Background: this part joins a prosthetic foot's spring to the shin, and lets a prosthetist tilt the foot.

Requirements, from the centre of the alignment dome, Z up:
1. Top: standard male pyramid on a dome of radius 25. It is 12 across at Z = 23, has 14° flanks, is 16.4 across at its widest and ends at Z = 35. The receiver tilts 7° on it.
2. Four M8 set screws with 5.5 mm flat points press on the flanks, 9.4 kN each. Their lines pass 29 mm from the centre.
3. Bottom: a flat spring at Z = 5, 48 wide, with four holes for M6 in a 24 x 24 square. The screws come from below and reach 5.65 mm past the spring's face.
4. Moment: 160 N m in any direction.
5. Wet, outdoor use; mass matters.
6. Quantity: 5,000 a year.

The set screws settle the material. One may carry 9.4 kN of preload plus 160 / 0.029 = 5.5 kN, which on a 5.5 mm point is about 630 MPa. High-strength aluminium yields below that; titanium grade 5 holds 830, doesn't rust, and is much lighter than steel.

Plate, dome and pyramid are one piece, so no joint lies in the load path. Dome and plate are turned, and the four flanks are milled. The neck is the smallest section, about 12.6 mm square with a modulus of 325 mm³. It doesn't carry the whole 160 N m: only the screws load it, and the receiver's seat pushes back on the dome below it. The extra 5.5 kN passes 6 mm from the neck's middle and bends it with 5.5 x 6 = 33 N m. That gives about 100 MPa square to a flank and 135 across the corners, and the four screws' pull of 9.1 kN adds 58, well below 830. A root radius of 2.4 eases the step onto the dome.

The plate is 46 across, just inside the spring, and 9 thick. Its M6 threads are 7.2 deep, so the screws clamp before they bottom. A pocket of 24 x 11 from below takes out about 22 g and leaves 5.5 mm under the pyramid.

The part in build123d (millimetres):

```python
"""Foot adapter. Four-bolt plate, dome and pyramid in one piece."""

import math
from build123d import *

def tan(degrees):
    return math.tan(math.radians(degrees))


SIDES = (1, -1)
UP = (0, 0, 1)
DOWN = (0, 0, -1)
STANDING = (Align.CENTER, Align.CENTER, Align.MIN)
ANKLE_Z = 72
DOME_R = 25
DOME_BASE = 14
DOME_TOP = 21.5
NECK_Z, PYRAMID_TOP, NECK_W, NECK_CORNER, PYRAMID_W, FLANK, ROOT_R = 23, 35, 12, 1, 16.4, 14, 2.4
CENTRE_D = 6
CENTRE_DEPTH = 0.3
ADAPTER_D = 46
ADAPTER_BOLT = 12
ADAPTER_POCKET_D = 24
ADAPTER_POCKET = 11
KEEL_T = 8
KEEL_Z = 69
ADAPTER_BOTTOM = KEEL_Z + KEEL_T - ANKLE_Z


def outline(points, plane=Plane.XZ):
    with BuildSketch(plane) as sketch:
        with BuildLine():
            Polyline(*points, close=True)
        make_face()
    return sketch.sketch


def bore(at, along, d, depth, point=False, lead_in=0):
    """Cuts a hole from at; point: it ends in a 140 degree drill's cone."""
    mouth = [(d / 2 + lead_in, 0), (d / 2, lead_in)] if lead_in else [(d / 2, 0)]
    cutter = Solid.revolve(outline([(0, 0), *mouth, (d / 2, depth), (0, depth + point * d / 2 * tan(20))]).face(), 360, Axis.Z)
    add(Plane(at, z_dir=along) * cutter, mode=Mode.SUBTRACT)


def dome_radius(z):
    return math.sqrt(DOME_R ** 2 - z ** 2)


def dome_foot(blend):
    """Where a blend round the dome's base runs out."""
    return math.sqrt((DOME_R + blend) ** 2 - (DOME_BASE + blend) ** 2)


def dome_section(centre=0, blend=0):
    foot, crown = (dome_foot(blend), centre + DOME_BASE), (dome_radius(DOME_TOP), centre + DOME_TOP)
    tangent = Vector(0, centre) + Vector(foot[0], DOME_BASE + blend).normalized() * DOME_R
    with BuildSketch(Plane.XZ) as sketch:
        with BuildLine():
            Polyline(foot, (0, foot[1]), (0, crown[1]), crown)
            RadiusArc(crown, tangent, DOME_R)
            if blend:
                RadiusArc(tangent, foot, -blend)
        make_face()
    return sketch.sketch


FLARE = (PYRAMID_W - NECK_W) / 2


def pyramid_outline(z, flare):
    with BuildSketch(Plane.XY.offset(z)) as sketch:
        RectangleRounded(NECK_W + 2 * flare, NECK_W + 2 * flare, NECK_CORNER + flare)
    return sketch.sketch


def flank_outline(z):
    return pyramid_outline(z, (z - NECK_Z) * tan(FLANK))


def pyramid_head(part):
    """Adds the four flanks, blended into the flat on top of the dome."""
    loft([flank_outline(DOME_TOP), flank_outline(NECK_Z + FLARE / tan(FLANK)), pyramid_outline(PYRAMID_TOP - 0.6, FLARE), pyramid_outline(PYRAMID_TOP, FLARE - 0.6)], ruled=True)
    crown = part.faces().filter_by(Plane.XY).sort_by_distance((0, NECK_W, DOME_TOP))[0]
    fillet(crown.inner_wires()[0].edges(), ROOT_R)
    bore((0, 0, PYRAMID_TOP), DOWN, CENTRE_D, CENTRE_DEPTH, point=True)


ADAPTER_BOLTS = [(i * ADAPTER_BOLT, j * ADAPTER_BOLT) for i in SIDES for j in SIDES]
ADAPTER_TAP_L, ADAPTER_DRILL_L = 7.2, 8.7


def adapter_body():
    with BuildPart() as body:
        with Locations((0, 0, ADAPTER_BOTTOM)):
            Cylinder(ADAPTER_D / 2, DOME_BASE - ADAPTER_BOTTOM, align=STANDING)
        chamfer(body.edges().filter_by(GeomType.CIRCLE), 0.8)
        revolve(dome_section(), Axis.Z)
        bore((0, 0, ADAPTER_BOTTOM), UP, ADAPTER_POCKET_D, ADAPTER_POCKET)
    return body.part


with BuildPart() as adapter:
    add(adapter_body())
    pyramid_head(adapter)
    for x, y in ADAPTER_BOLTS:
        bore((x, y, ADAPTER_BOTTOM), UP, 6, ADAPTER_TAP_L)
        bore((x, y, ADAPTER_BOTTOM), UP, 5, ADAPTER_DRILL_L, point=True)

result = adapter.part
```
